Design the rear and side walls of a pallet truck's battery box, which joins the forks to the lift. Heights are from the floor, forks down; "ahead" is from the rear face.

- Forks: 174 wide, tops at 85, corners R15, centred 188 each side; they enter the rear.
- Battery: 546 wide, 590 high from 164, centred 86 ahead.
- Lid: level at 808, sloping from 160 ahead to 770 at the rear; rear M6 screws at 748, 300 each side.
- Cross beam, 198 to 278 ahead, top at 808: brings the lift cylinder's 26 kN upward into the sides, 30 kN at the relief valve's setting.
- A 30 mm reaming bar crosses at (ahead, height) 124/96, 124/540 and 238/695.
- Load sensor M18 x 1: rear centre, at 115.
- Charging plate, left side as seen from the front: M6 at 37 and 193 ahead, height 440; 15 mm lead sleeves 172 ahead, at 405 and 475.
- Truck's front frame: its wall stands 305 ahead; 25 must stay free between it and the lid's 2 mm front flange, so that no finger is pinched.
- Width to 850, floor clearance 30; 300 a year.

The front must stay open for the lift's links, so the three walls are one U, bent from a single S355 plate with two bends. There are no corner welds to pull it out of square. The bends have an inside radius of 12 mm, tighter than the 16 that ordinary S355 needs at this thickness, so the plate must be ordered as S355MC, which takes 8.

It is 760 mm wide over all, which leaves 744 inside for the battery, and 278 deep, so the sides reach the front of the cross beam. At the relief valve's setting each side takes 15 kN over 278 x 8 mm, 7 MPa on average. The beam pulls 99 mm ahead of the side's middle and so bends it too, which brings the front edge to 21 MPa, still little for S355. The 8 mm is there for stiffness, for welding, and to give the M18 x 1 sensor eight turns of thread.

The walls start 35 mm above the floor. Their top edge follows the lid's slope. The rear wall is notched over both forks, with 1 mm to spare all round: the notches are 176 wide, with tops at 86 and corners R16. If they were exactly the forks' size, a bent fork that comes out slightly wide wouldn't go in. Three 32 mm holes in each side pass the reaming bar, so that the pivots can be finished in line after welding.

The model, in CadQuery:

```python
"""Box shell. z is the height from the floor, forks down; the rear face is at y = 350, and ahead is -y. The charging plate's side is -x."""

import math
import cadquery as cq

FRAME_T = 8
WALL_Y = 45
WALL_R = 12
LIFT = 120
BOX_X, BOX_FRONT, HEEL_Y, BOX_LOW, BOX_TOP, BOX_REAR_TOP, BOX_KNEE = 380, 72, 350, 35, 808, 770, 190  # the truck's front frame ends at y = 45: past the lid's 2 mm flange 25 stay free, so that no finger is pinched
BOX_IN = HEEL_Y - FRAME_T
BEAM_W = 80
BEAM_H = 80
LID_REAR_SCREWS = [(-300, 748), (300, 748)]
FORK_X = 188
FORK_W = 174
FORK_T = 5
FORK_R = 10
FORK_TOP = 85
FORK_GAP = 1  # all round in the notches, for the scatter of a bent fork
CHARGE_Y = 235
CHARGE_Z = 440
CHARGE_POLE = 35
CHARGE_WAY_Y = 178
CHARGE_SCREWS = [(CHARGE_Y - 78, CHARGE_Z), (CHARGE_Y + 78, CHARGE_Z)]
LOAD_SENSOR_Z = 115
LINE_HOLE_D = 32
LINK_L = 160
LUG_REACH = 33
LINK_ANGLE = math.degrees(math.asin(LIFT / 2 / LINK_L))
LINK_SPAN = LINK_L * math.cos(math.radians(LINK_ANGLE))
LOW_PIVOT = (WALL_Y + LUG_REACH, 156)
TOP_PIVOT = (WALL_Y + LUG_REACH, 600)
CRANK_PIVOT = (LOW_PIVOT[0] + LINK_SPAN, LOW_PIVOT[1] + LIFT / 2)
STAY_PIVOT = (TOP_PIVOT[0] + LINK_SPAN, TOP_PIVOT[1] + LIFT / 2)
CYLINDER_Y = BOX_FRONT + BEAM_W / 2
CYLINDER_HEAD = BOX_TOP - BEAM_H - LUG_REACH + LIFT
SENSOR_D = 18
SIDES = (-1, 1)

LINE_HOLES = [(y, z - LIFT) for y, z in (CRANK_PIVOT, STAY_PIVOT, (CYLINDER_Y, CYLINDER_HEAD))]


def lid_slope(y):
    """Height of the lid's underside behind its knee."""
    return BOX_TOP - (BOX_TOP - BOX_REAR_TOP) * (y - BOX_KNEE) / (HEEL_Y - BOX_KNEE)


bend = HEEL_Y - WALL_R - FRAME_T - 2
front = cq.Workplane("XY", origin=(0, BOX_FRONT, BOX_LOW))
rear_face = cq.Workplane("XZ", origin=(0, HEEL_Y, 0))
charge_face = cq.Workplane("YZ", origin=(-BOX_X, 0, 0))

# the bent sheet, open at the front
inside = (
    front.box(2 * (BOX_X - FRAME_T), BOX_IN - BOX_FRONT, BOX_TOP - BOX_LOW, centered=(True, False, False))
    .edges("|Z and >Y")
    .fillet(WALL_R)
)
shell = (
    front.box(2 * BOX_X, HEEL_Y - BOX_FRONT, BOX_TOP - BOX_LOW, centered=(True, False, False))
    .edges("|Z and >Y")
    .fillet(WALL_R + FRAME_T)
    .cut(inside)
)

# its outline from the side
side_view = (
    charge_face.polyline([
        (BOX_FRONT, BOX_LOW),
        (HEEL_Y, BOX_LOW),
        (HEEL_Y, BOX_REAR_TOP - 3),
        (bend, BOX_REAR_TOP - 3),
        (bend, lid_slope(bend)),
        (BOX_KNEE, BOX_TOP),
        (BOX_FRONT, BOX_TOP),
    ])
    .close()
    .extrude(2 * BOX_X)
    .edges(cq.selectors.NearestToPointSelector((0, BOX_KNEE, BOX_TOP)))
    .fillet(20)
    .edges(cq.selectors.NearestToPointSelector((0, BOX_FRONT, BOX_TOP)))
    .fillet(4)
)
shell = shell.intersect(side_view)

# fork notches
notches = (
    rear_face.pushPoints([(side * FORK_X, 0) for side in SIDES])
    .rect(FORK_W + 2 * FORK_GAP, 2 * (FORK_TOP + FORK_GAP))
    .extrude(FRAME_T)
    .edges("|Y")
    .fillet(FORK_R + FORK_T + FORK_GAP)
)
shell = shell.cut(notches)

# holes in the rear
shell = (
    shell.copyWorkplane(rear_face)
    .pushPoints(LID_REAR_SCREWS)
    .circle(6 / 2)
    .cutBlind(FRAME_T)
    .copyWorkplane(rear_face)
    .pushPoints([(0, LOAD_SENSOR_Z)])
    .circle(SENSOR_D / 2)
    .cutBlind(FRAME_T)
)

# holes in the sides
shell = (
    shell.copyWorkplane(charge_face)
    .pushPoints(CHARGE_SCREWS)
    .circle(6 / 2)
    .cutBlind(BOX_X)
    .copyWorkplane(charge_face)
    .pushPoints([(CHARGE_WAY_Y, CHARGE_Z + side * CHARGE_POLE) for side in SIDES])
    .circle(16 / 2)
    .cutBlind(BOX_X)
    .copyWorkplane(charge_face)
    .pushPoints(LINE_HOLES)
    .circle(LINE_HOLE_D / 2)
    .cutBlind(2 * BOX_X)  # the reamer's bar passes here to the pivots inside
)

result = shell
```
